- Core of a small walking robot's pelvis; it anchors the waist. Datum: its centre, x left, y back, z up.
- Above and below lie 1.9 mm plates, inner faces at z ±15.5, edges at y ±18.5. Both have 2.7 mm holes at (±10, ±9).
- Through the upper holes come M2.5 × 16 screws from the waist frame, heads bearing at z 27.5. Through the lower ones come M2.5 × 8 screws, heads bearing at z −17.4.
- Servo cases, fitted later, begin at x ±23.9.
- A board bracket bears on the rear at y 18.5: M2.5 × 10 screws at x ±19, z ±9, heads at y 21.5. Its central pilot, 27.6 × 17.6, enters 1.5 mm.
- The waist puts in 2.5 N m, fore-and-aft or sideways.
- Indoor use, low mass wanted, two a year.

The block spaces the plates and holds twelve nuts, so nut access shapes it. Fore-and-aft, 2.5 N m over screws 18 mm apart pulls 139 N, or 69 N on each of two.

Resin printing gives openings in three directions in one piece, with no tooling for two a year. The body is 47 × 37 × 31 mm, which leaves 0.4 mm to each servo.

A 28 × 18 mm window runs from front to back. From it, hexagonal pockets reach up to 1.5 mm below the top face and down to 3 mm above the bottom, so both sets of plate screws find their nuts. The window's rear mouth also takes the bracket's pilot. The bracket's nuts slide into slots from the ends, which the servos then close. A drop of glue keeps each of the twelve nuts until its screw comes: all sit 0.1 mm loose, the upper pockets open downward, and in the slots a nut could slide 2 mm off its screw, out of reach behind the servo.

An 11 × 28 mm shaft and a window in each end take out weight.

CAD program (FreeCAD, mm):

```python
"""Pelvis block."""

import math
import FreeCAD as App
import Part
from FreeCAD import Vector

PELVIS_Z = 380
WAIST_Z = 460
WALL = 3
LEAD_IN = 0.5
CLEAR = {2: 2.2, 2.5: 2.7, 3: 3.2}
NUT = {2: (4, 1.6), 2.5: (5, 2)}  # ISO 4032: across flats, high
NUT_PLAY = 0.1

MX28_FLANGE = 15.5  # middle to the screw flanges
SHEET = 1.9
PELVIS_HALF_Y = 18.5
FLOOR = 4
WAIST_CRADLE_DROP = 56.5  # axis to the underside
BLOCK_HALF, BLOCK_WINDOW_HALF, BLOCK_WINDOW_UP, BLOCK_SCREW_X, BLOCK_SCREW_Y, BLOCK_NUT = 23.5, 14, 9, 10, 9, 1.5
BLOCK_SIDE_WINDOW, BLOCK_SHAFT = 9, (11, 28)
CARRIER_SCREW_X = 19
CARRIER_SCREW_Z = 9
CARRIER_NUT = 3.5
X, Y, Z = Vector(1, 0, 0), Vector(0, 1, 0), Vector(0, 0, 1)


def seat(at, out, corners):
    """Where a screw's head bears; z points out of the work, x toward the corners of its nut."""
    return App.Placement(Vector(*at), App.Rotation(corners, out.cross(corners), out, "ZXY"))


def nut_places(seats, grip):
    return [s * App.Placement(Vector(0, 0, -grip), App.Rotation(X, 180)) for s in seats]


PLATE_FACE = MX28_FLANGE + SHEET
BLOCK_HOLES = [(i * BLOCK_SCREW_X, j * BLOCK_SCREW_Y) for i in (1, -1) for j in (1, -1)]
WAIST_SEATS = [seat((x, y, WAIST_Z - PELVIS_Z - WAIST_CRADLE_DROP + FLOOR), Z, Y) for x, y in BLOCK_HOLES]
WAIST_GRIP = WAIST_SEATS[0].Base.z - MX28_FLANGE + BLOCK_NUT
KEEL_SEATS = [seat((x, y, -PLATE_FACE), Vector(0, 0, -1), Y) for x, y in BLOCK_HOLES]
KEEL_GRIP = SHEET + 2 * BLOCK_NUT
CARRIER_SEATS = {
    i: [seat((i * CARRIER_SCREW_X, PELVIS_HALF_Y + WALL, k * CARRIER_SCREW_Z), Y, Vector(i, 0, 0)) for k in (1, -1)]
    for i in (1, -1)
}


def slab(x0, x1, y0, y1, z0, z1):
    corner = Vector(min(x0, x1), min(y0, y1), min(z0, z1))
    return Part.makeBox(abs(x1 - x0), abs(y1 - y0), abs(z1 - z0), corner)


def bores(seats, d, depth):
    bore = Part.makeCylinder(d / 2, depth, Vector(0, 0, -depth))
    return [bore.transformed(place.toMatrix()) for place in seats]


def nut_pockets(seats, screw, grip, depth):
    r = (NUT[screw][0] + NUT_PLAY) / math.sqrt(3)
    corners = [Vector(r * math.cos(math.radians(60 * k)), r * math.sin(math.radians(60 * k)), 0) for k in range(6)]
    hexagon = Part.Face(Part.makePolygon(corners + corners[:1]))
    pocket = hexagon.extrude(Vector(0, 0, depth))
    return [pocket.transformed(place.toMatrix()) for place in nut_places(seats, grip)]


def nut_slots(seats, screw, grip, reach):
    """Slots that take a nut edgeways, open along each seat's +x."""
    flats, high = NUT[screw]
    width = flats + NUT_PLAY
    slot = Part.makeBox(reach, width, high + NUT_PLAY, Vector(-flats / math.sqrt(3) - NUT_PLAY, -width / 2, 0))
    return [slot.transformed(place.toMatrix()) for place in nut_places(seats, grip)]


block = slab(-BLOCK_HALF, BLOCK_HALF, -PELVIS_HALF_Y, PELVIS_HALF_Y, -MX28_FLANGE, MX28_FLANGE)
block = block.makeChamfer(LEAD_IN, [e for e in block.Edges if e.BoundBox.ZLength > 1])
block = block.cut(slab(-BLOCK_WINDOW_HALF, BLOCK_WINDOW_HALF, -PELVIS_HALF_Y, PELVIS_HALF_Y, -BLOCK_WINDOW_UP, BLOCK_WINDOW_UP))
for s in (1, -1):
    block = block.cut(slab(s * BLOCK_WINDOW_HALF, s * BLOCK_HALF, -BLOCK_SIDE_WINDOW, BLOCK_SIDE_WINDOW, WALL - MX28_FLANGE, MX28_FLANGE - WALL))
shaft_x, shaft_y = BLOCK_SHAFT
block = block.cut(slab(-shaft_x / 2, shaft_x / 2, -shaft_y / 2, shaft_y / 2, -MX28_FLANGE, MX28_FLANGE))
block = block.cut(bores(WAIST_SEATS, CLEAR[2.5], WAIST_Z - PELVIS_Z))
block = block.cut(nut_pockets(WAIST_SEATS, 2.5, WAIST_GRIP, BLOCK_WINDOW_UP))
block = block.cut(nut_pockets(KEEL_SEATS, 2.5, KEEL_GRIP, BLOCK_WINDOW_UP))
for seats in CARRIER_SEATS.values():  # for the board carrier
    block = block.cut(bores(seats, CLEAR[2.5], WALL + PELVIS_HALF_Y))
    block = block.cut(nut_slots(seats, 2.5, WALL + CARRIER_NUT, BLOCK_WINDOW_HALF))

result = block.removeSplitter()
Part.show(result)
```
